Shaft for a servo motor: 15 N m peak, 4,500 rpm, 1,200 a year. Stations run rearward from its front end, in mm.

- Pinion: a shank 18.04 across and 46 long, pressed into the front end; from 12 to 32 it is relieved to 17.6, so that it does not swell the bearing's seat. Tooth load 1,450 N, 17.5 ahead of the end.
- Oil seal for a 28 mm shaft, from 3 to 10.
- Bearing 30 × 62 × 16, from 14 to 30, fitted from the front past the seal's track; it takes 490 N of thrust both ways, with a 1.5 mm circlip ahead of it.
- Brake hub, bore 37 H7, from 61.5 to 75.5, shrunk on from the front; 12 N m.
- Rotor core, bore 36, from 100 to 190, with a 6 mm ring at each end; each sheet has a tab 6 wide and 2.2 high.
- Bearing 20 × 47 × 14, from 230 to 244.
- Resolver rotor, bore 12 with a flat 5.2 from the axis, from 253.5 to 279.5, with a 1 mm shim ring ahead of it, held by an M6 screw and set in line with the core's tabs.

The pieces go on from both ends, so the diameters rise to a 40 mm collar between hub and core, and fall again behind it.

The seal's track is 28 mm and the bearing's seat 30.01, so the bearing passes the track without scratching it. The notch to watch is the circlip groove, 28.6 mm across round the 18 mm pinion bore. It sees 1,450 × 31.5 / 1,940 = 24 MPa, little for 42CrMo4.

The hub's seat is 37.06 mm and the core's 36.04, both for a shrink fit. A keyway 6.2 wide and 2.5 deep takes the core's tabs, and a flat on the tail lies in line with it. The shaft ends at 279, half a millimetre inside the resolver's rotor, so the screw clamps the rotor and not the shaft.

It is turned from bar in three set-ups, and keyway and flat are milled. The seal's track is induction hardened. The pinion's bore is then ground. Held on a plug in that bore and on the tail's centre, the shaft has all its outside seats ground in one holding, so they share the bore's axis.

The part in CadQuery (millimetres):

```python
"""Shaft, built rearward along z from its front end at z = 0.

Sizes that end in _Z, and the stations in SHAFT_STEPS, count from the face of the motor's flange, 76 behind that end.
"""

import math
import cadquery as cq

PITCH = {3: 0.5, 4: 0.7, 5: 0.8, 6: 1, 16: 1.5, 20: 1.5, 25: 1.5}
LEAD_IN = 0.5
SEAL_D = 28
FRONT_BEARING, FRONT_BEARING_Z = (30, 62, 16), -62  # ISO 15 6206
BRAKE_Z = FRONT_BEARING_Z + FRONT_BEARING[2]
BARREL_END_Z = 128
REAR_L = 52.5
REAR_BEARING, REAR_BEARING_Z = (20, 47, 14), 154  # ISO 15 6204
RESOLVER_SUNK = 3
BOX_Z = BARREL_END_Z + REAR_L
SHEET_T = 0.35
SHEETS = 257
STACK_Z = 24
STACK_L = SHEETS * SHEET_T
CORE_BORE = 36
KEYWAY_W = 6.2
KEYWAY_DEEP = 2.5
BALANCE_T = 6
HUB_BORE = 37
HUB_L = 14
HUB_END_Z = -0.5
SHAFT_Z, SHAFT_END_Z = -76, 203
JOURNAL_OVER, SHRINK = 0.01, 0.04  # k5 under both bearings; the grip of core and pinion
HUB_SHRINK = 0.06  # H7/s6: this grip alone carries the brake's torque
CLIP_GROOVE_D = 28.6
CLIP_GROOVE_W = 1.6
TRACK_END_Z, TRACK_LEAD_IN = -65.6, (1.35, 3)  # the lead-in of DIN 3760
COLLAR_SHAFT_D, NECK_D, TAIL_D, RESOLVER_SEAT_D, SHIM_T = 40, 27, 17, 12, 1
FLAT_AT, FLAT_L = 5.2, 10  # a flat in line with the keyway clocks the resolver's rotor to the magnets
TAIL_CENTRE_D = 8
RESOLVER_Z = BOX_Z - RESOLVER_SUNK
SHANK_D = 18
SHANK_BORE_L = 49


def tan(degrees):
    return math.tan(math.radians(degrees))


def revolved(points):
    """Half a section in radius and z, revolved about the z axis."""
    return cq.Workplane("XZ").polyline(points).close().revolve(360, (0, 0), (0, 1))


def drill_depth(m, thread):
    return thread + 3.5 * PITCH[m]


def tapped_hole(z, d, deep):
    """A blind hole down from the face at z, drilled on past its thread."""
    core, end = d - PITCH[d], drill_depth(d, deep)
    points = [(0, 0), (d / 2, 0), (d / 2, deep), (core / 2, deep), (core / 2, end), (0, end + core / 2 / tan(59))]
    return revolved([(r, z - depth) for r, depth in points])


THREAD = {"shaft": 12.5}  # depths
CORE_END_Z = STACK_Z + STACK_L + BALANCE_T + 3  # the seat has length to spare for the stack's tolerance
KEYWAY_ENDS = (STACK_Z - 2 - SHAFT_Z, CORE_END_Z + 1 - SHAFT_Z)
SHAFT_STEPS = [  # diameter, and the station at which it ends
    (SEAL_D, TRACK_END_Z), (FRONT_BEARING[0] + JOURNAL_OVER, BRAKE_Z), (HUB_BORE - 0.5, HUB_END_Z - HUB_L - 1), (HUB_BORE + HUB_SHRINK, HUB_END_Z), (COLLAR_SHAFT_D, STACK_Z - BALANCE_T),
    (CORE_BORE + SHRINK, CORE_END_Z), (NECK_D, REAR_BEARING_Z), (REAR_BEARING[0] + JOURNAL_OVER, REAR_BEARING_Z + REAR_BEARING[2] + 1),
    (TAIL_D, RESOLVER_Z - SHIM_T), (RESOLVER_SEAT_D - 0.02, SHAFT_END_Z)]


def shaft_profile(steps=SHAFT_STEPS):
    """Radius and z from the front end, with a lead-in on each step."""
    points, start = [], SHAFT_Z
    for k, (d, end) in enumerate(steps):
        rises, falls = k == 0 or d > steps[k - 1][0], k == len(steps) - 1 or d > steps[k + 1][0]
        edge, run = (min(LEAD_IN, (d - steps[k - 1][0]) / 2), 1) if k else TRACK_LEAD_IN
        points += [(d / 2 - edge, start), (d / 2, start + run)] if rises else [(d / 2, start)]
        points += [(d / 2, end - 1), (d / 2 - LEAD_IN, end)] if falls else [(d / 2, end)]
        start = end
    return [(r, z - SHAFT_Z) for k, (r, z) in enumerate(points) if k == 0 or math.dist(points[k - 1], (r, z)) > 1e-6]


length, groove = SHAFT_END_Z - SHAFT_Z, FRONT_BEARING_Z - SHAFT_Z
shaft = revolved([(SHANK_D / 2 + LEAD_IN, 0), *shaft_profile(), (TAIL_CENTRE_D / 2, length), (0, length - TAIL_CENTRE_D / 2 / tan(30)),
                  (0, SHANK_BORE_L), (SHANK_D / 2, SHANK_BORE_L), (SHANK_D / 2, 1)])
clip_groove = (
    cq.Workplane("XY", origin=(0, 0, groove - CLIP_GROOVE_W))
    .circle(COLLAR_SHAFT_D / 2)
    .circle(CLIP_GROOVE_D / 2)
    .extrude(CLIP_GROOVE_W)
)
keyway = (
    cq.Workplane(cq.Plane(origin=(0, CORE_BORE / 2 - KEYWAY_DEEP, 0), xDir=(0, 0, 1), normal=(0, 1, 0)))
    .center(sum(KEYWAY_ENDS) / 2, 0)
    .slot2D(KEYWAY_ENDS[1] - KEYWAY_ENDS[0] + KEYWAY_W, KEYWAY_W)
    .extrude(2 * KEYWAY_DEEP)
)
flat = (
    cq.Workplane("XY")
    .box(RESOLVER_SEAT_D, RESOLVER_SEAT_D, FLAT_L, centered=(True, False, False))
    .translate((0, FLAT_AT, length - FLAT_L))
)

result = (
    shaft
    .cut(clip_groove)
    .cut(tapped_hole(length, 6, THREAD["shaft"]))
    .cut(keyway)
    .cut(flat)
)
```
